A mopping robot carries its water in its tail. The datum is the filling valve's flange on the middle plane, and the chassis floor; x runs forward, in mm.

- Hold at least 150 ml. An ABS lid closes the top.
- Filling valve, of silicone: 8 mm body, 10.4 mm flange, 1 thick, at height 14.
- Outlet for a 3 mm press-in nipple: front, 39.5 left, height 4.6.
- Relief valve in the floor at x 18.5, 50 left; stem 3, cap 9. It opens at 0.1 bar. The cap hangs 1.4 below the tank, in an 11 mm hole in the chassis floor.
- A stick-on level strip, 10 x 46, stands on the front, 74.4 right.
- Two screw posts at x 20.5, 85 to each side, top at height 48.8.
- Room: x up to 33, 90 to each side, height 54 with the lid. Behind, at the valve's height, the robot's wall is 1.2 behind the datum in the middle, and 4.7 ahead of it at 80 to each side.
- 300,000 a year.

ABS suits cold water and welds to a lid of the same material, so the tank is an open box, moulded in one shot with cores for the front and rear ports.

It is 160 mm wide, and its back follows the robot's wall, which uses the depth best. Inside, about 156 x 23 mm by 49 mm high gives some 175 ml.

Walls and floor are 2 mm. At the relief valve's 0.1 bar the long front wall sees about 0.5 x 0.01 x (49 / 2)² = 3 MPa, so it needs no ribs, and the level strip has a flat face.

Bosses thicken the wall at the two ports. The holes are 7.6 mm for the valve and 2.95 mm for the nipple, so both are a press fit. That holds the nipple; the soft valve is kept in by the robot's wall, 0.2 mm behind its flange. The relief valve's stem sits in a 2.8 mm hole, with three 1.4 mm holes under its cap. Two ears at the rim hang the tank on its posts.

The part in OpenSCAD (millimetres):

```openscad
// Water tank. The origin is the robot's wheel axle, at ground level: the brief's datum lies at x -158.5, z 32.

$fn = 96;
eps = 0.01;

WALL = 2.5;  // shells
THIN = 2;  // modules
DRAFT = 1;  // usual draft
STEEP = 0.6;  // on tall walls and seats
SIDES = [1, -1];  // left, right
CLEAR = 3.2;
TAIL = -163;
BODY_Y = 157;
FLANK_R = 96;
FLANK_X = -63;
TAIL_R = (pow(FLANK_X - TAIL, 2) + pow(BODY_Y - FLANK_R, 2) - pow(FLANK_R, 2)) / (2 * (FLANK_X - TAIL - FLANK_R));
FLANK_ARC = 90 - asin((BODY_Y - FLANK_R) / (TAIL_R - FLANK_R));
ARC_STEPS = 48;
FLOOR = 32;
FILL_Z = 46;
SPIGOT = 3;
TANK_X = -126.6;
TANK_Y = 80;
TANK_TOP = 83.3;
TANK_EAR = [-138, 85];
TANK_OUTLET = [39.5, 36.6];
TANK_RELIEF = [-140, 50];
TANK_INLET_X = TAIL + 4.5;

function polar(r, angle, about = [0, 0]) = about + r * [cos(angle), sin(angle)];

// Two circles and their tangents.
module link(a, ra, b, rb) {
    hull() {
        translate(a) circle(ra);
        translate(b) circle(rb);
    }
}

// A round bar along x, from x0 up to x1, centred on at = [y, z].
module bar(d0, d1, at, x0, x1) {
    translate([x0, at[0], at[1]])
        rotate([0, 90, 0])
            cylinder(h = x1 - x0, d1 = d0, d2 = d1);
}

module tail_plan(inset, end) {
    centre = [FLANK_X, BODY_Y - FLANK_R];
    r = FLANK_R - inset;
    left = [for (k = [0:ARC_STEPS]) polar(r, 90 + FLANK_ARC * k / ARC_STEPS, centre)];
    right = [for (k = [ARC_STEPS:-1:0]) [left[k][0], -left[k][1]]];
    tail = [for (k = [1:ARC_STEPS - 1])
        polar(TAIL_R - inset, 90 + FLANK_ARC + (180 - 2 * FLANK_ARC) * k / ARC_STEPS, [TAIL + TAIL_R, 0])];
    polygon(concat([[end, BODY_Y - inset]], left, tail, right, [[end, inset - BODY_Y]]));
}

module tank_plan(inset = 0) {
    intersection() {
        tail_plan(7 + inset, 0);
        translate([-200, inset - TANK_Y])
            square([TANK_X - inset + 200, 2 * (TANK_Y - inset)]);
    }
}

// The plan at its true size at the top, narrowing by the draft toward the bottom.
module tank_body(inset, top, bottom) {
    hull() {
        translate([0, 0, top - eps])
            linear_extrude(eps) tank_plan(inset);
        translate([0, 0, bottom])
            linear_extrude(eps) tank_plan(inset + (top - bottom) * tan(STEEP));
    }
}

module ears() {
    for (s = SIDES)
        translate([0, 0, TANK_TOP - WALL])
            linear_extrude(WALL)
                link([TANK_EAR[0], s * TANK_EAR[1]], 3.8, [TANK_EAR[0], s * TANK_EAR[1] * 0.9], 5.5);
}

module inlet() {
    length = TAIL + 8.5 - TANK_INLET_X;
    bar(11.4 - 2 * length * tan(DRAFT), 11.4, [0, FILL_Z], TANK_INLET_X, TAIL + 8.5);
}

module relief() {
    translate([0, 0, FLOOR + 0.2 - eps])
        linear_extrude(THIN + 2 * eps) {
            translate(TANK_RELIEF) circle(d = 2.8);
            for (a = [0, 120, 240])
                translate(polar(3.2, a, TANK_RELIEF)) circle(d = 1.4);
        }
}

module tank_holes() {
    bar(7.6, 7.6, [0, FILL_Z], TAIL, TAIL + 10.5);
    bar(SPIGOT - 0.05, SPIGOT - 0.05, TANK_OUTLET, TANK_X - 3.6, TANK_X + 7);
}

difference() {
    union() {
        tank_body(0, TANK_TOP, FLOOR + 0.2);
        ears();
        inlet();
        bar(6.4, 6.4, TANK_OUTLET, TANK_X - 1.5, TANK_X + 1);
    }
    tank_body(THIN, TANK_TOP + eps, FLOOR + 0.2 + THIN);
    for (s = SIDES)
        translate([TANK_EAR[0], s * TANK_EAR[1], TANK_TOP - WALL - eps])
            cylinder(h = WALL + 2 * eps, d = CLEAR);
    relief();
    tank_holes();
}
```
